A pellet stove clears its firepot by sliding the pot's floor aside, and this part turns a crank's rotation into that stroke. It swings on an 8 mm shoulder screw that leaves 3.25 mm of height; the crank's axis is 56 mm from that pivot, its 8 mm pin runs on a 20 mm radius, and a link to the floor turns on a shoulder screw whose M6 end is clamped 125 mm from the pivot. The motor gives 8 N m, so a clinker that stops the floor in mid-stroke brings 400 N on the pin, 76 mm from the pivot, and a control stops the motor when it senses a jam; the place is warm and dusty with ash, and 2,000 are needed a year.

A slotted arm suits this: the crank pin slides along it while it swings 21 degrees to each side. It is laser-cut from 3.04 mm S235, which leaves 0.2 mm of play under the pivot screw, and zinc plated.

The pin moves between 36 and 76 mm from the pivot. The slot's end centres lie at 35 and 77 mm, so the pin never strikes an end. Slot and pivot hole are 8.3 mm wide for free running; the link's hole is 6.3 mm, because that screw is clamped.

The arm is 22 mm wide. At the jam the pivot holds 157 N, which makes 12 N m at the pin and 51 MPa across the slotted section. Bending in the two strips beside the slot more than doubles that, to about half of the 235 MPa yield. Near the ends of the swing the crank's leverage climbs steeply, and there I rely on the jam cut-off.

The part in CadQuery (millimetres):

```python
"""Lever."""

import cadquery as cq

G11 = 3.04
PIN_RUN = 6.3
SHOULDER_RUN = 8.3
LEVER_L = 125
CRANK_OFF = 56
CRANK_R = 20

lever = (
    cq.Workplane("XY")
    .moveTo(LEVER_L / 2, 0)
    .slot2D(LEVER_L + 22, 22)
    .moveTo(CRANK_OFF, 0)
    .slot2D(2 * CRANK_R + 2 + SHOULDER_RUN, SHOULDER_RUN)
    .moveTo(0, 0)
    .circle(SHOULDER_RUN / 2)
    .moveTo(LEVER_L, 0)
    .circle(PIN_RUN / 2)
    .extrude(G11)
)

result = lever
```
